This is the upright of a bench stand: it lifts a turning head, loaded with pipettes, clear of the base. Heights are from its lower end.

- Below: a shoulder 48.5 mm across with a spigot, 43.3 mm in diameter at the shoulder and 42.7 mm at its top, 15 mm up. A key on the spigot, 4 mm wide and 6 mm high, stands out 1 mm.
- Above: a steel axle with a knurled 10 mm shank enters 28 mm deep from the top, at 162 mm, and must not turn or tilt. A 20 mm washer lies on the top face.
- An M5 rod runs down the axis from the axle and clamps the column between washer and shoulder with 400 N, for years, at 5 to 40 °C.
- The turning head's rim, 54 mm inside, circles level with the top.
- Wiped with ethanol and bleach; 30,000 a year.

The load is mainly a lasting squeeze of 400 N, so stresses must stay low enough for plastic not to creep away. I mould the column in ASA with a 2.5 mm wall. It tapers from 48.5 to 42 mm, which gives the long core more than 1° of draft and keeps the top well inside the turning rim. The wall sees about 1.3 MPa at its narrow end.

The axle sits in a socket that hangs from the top, tied to the wall by four 1.2 mm ribs. Even without the top skin they carry the 400 N at about 3 MPa in shear.

A 28 mm hole needs draft, but a press fit needs parallel sides. So the hole is drafted, and four straight lands, 2.6 mm wide, stand in it on the lines of the ribs. They are 9.9 mm apart, and the knurled shank bites into them. A slot inside the foot takes the key with 0.1 mm at each side.

The part in FreeCAD (millimetres):

```python
"""Column."""

from math import cos, radians, sin, sqrt, tan

import FreeCAD as App
import Part
from FreeCAD import Vector

SHELL = 2.5
RIB = 1.2
DRAFT, PLAY = 0.6, 0.1
KEY_W = 4
KEY_H = 6
COLUMN_H, COLUMN_R0, COLUMN_R1 = 162, 48.5 / 2, 21
COLUMN_SLOPE = (COLUMN_R0 - COLUMN_R1) / COLUMN_H
SOCKET_L, SOCKET_D, SOCKET_GRIP, LAND_W = 28, 10.6, 0.1, 2.6  # the axle's seat: a drafted hole with four straight lands
SHANK_D = 10
ORIGIN, Z_AXIS = Vector(0, 0, 0), Vector(0, 0, 1)


def lean(height):
    """How far a drafted wall leans over that height."""
    return height * tan(radians(DRAFT))


def ribbed_ring(z, grow):
    """Outline of the socket's wall and its four ribs at that height, grown outwards."""
    r = SHANK_D / 2 + SHELL + grow
    w = RIB / 2 + grow
    end = COLUMN_R0 + grow
    x = sqrt(r**2 - w**2)  # where a rib's side meets the round wall
    edges = []
    for angle in (45, 135, 225, 315):
        turn = App.Rotation(Z_AXIS, angle)
        a, b, c, d, middle, last = [
            turn.multVec(Vector(px, py, z))
            for px, py in (
                (x, -w),
                (end, -w),
                (end, w),
                (x, w),
                (r * cos(radians(45)), r * sin(radians(45))),
                (w, x),
            )
        ]
        edges += [
            Part.LineSegment(a, b).toShape(),
            Part.LineSegment(b, c).toShape(),
            Part.LineSegment(c, d).toShape(),
            Part.Arc(d, middle, last).toShape(),
        ]
    return Part.Wire(edges)


socket_z, ceiling = COLUMN_H - SOCKET_L, COLUMN_H - SHELL

# the axle's socket hangs from the top on four ribs
hollow = Part.makeCone(COLUMN_R0 - SHELL, COLUMN_R0 - SHELL - COLUMN_SLOPE * ceiling, ceiling)
socket = Part.makeLoft([ribbed_ring(socket_z, 0), ribbed_ring(COLUMN_H, lean(SOCKET_L))], True, True)
hollow = hollow.cut(socket)

# the keyway narrows upwards; a wedge narrows along y, so it is stood up
key_x, key_y, key_h = COLUMN_R0 - SHELL, KEY_W / 2 + PLAY, KEY_H + 0.5
key_lean = lean(key_h)
keyway = Part.makeWedge(
    key_x - 1, 0, -key_y, -key_y + key_lean, key_x - 1 + key_lean,
    key_x + 1, key_h, key_y, key_y - key_lean, key_x + 1 - key_lean,
)
keyway.rotate(ORIGIN, Vector(1, 0, 0), 90)
hollow = hollow.fuse(keyway)

seat = Part.makeCone(SOCKET_D / 2, SOCKET_D / 2 + lean(SOCKET_L), SOCKET_L)
seat.rotate(ORIGIN, Z_AXIS, 45)  # the cone's seam falls on a land
for angle in (45, 135, 225, 315):
    land = Part.makeBox(2, LAND_W, SOCKET_L, Vector(SOCKET_D / 2 - 1, -LAND_W / 2, 0))
    land.rotate(ORIGIN, Z_AXIS, angle)
    seat = seat.cut(land)
seat = seat.fuse(Part.makeCylinder((SHANK_D - SOCKET_GRIP) / 2, SOCKET_L))
seat.translate(Vector(0, 0, socket_z))

column = Part.makeCone(COLUMN_R0, COLUMN_R1, COLUMN_H)
column = column.cut(hollow)
column = column.cut(seat)

result = column
Part.show(result)
```
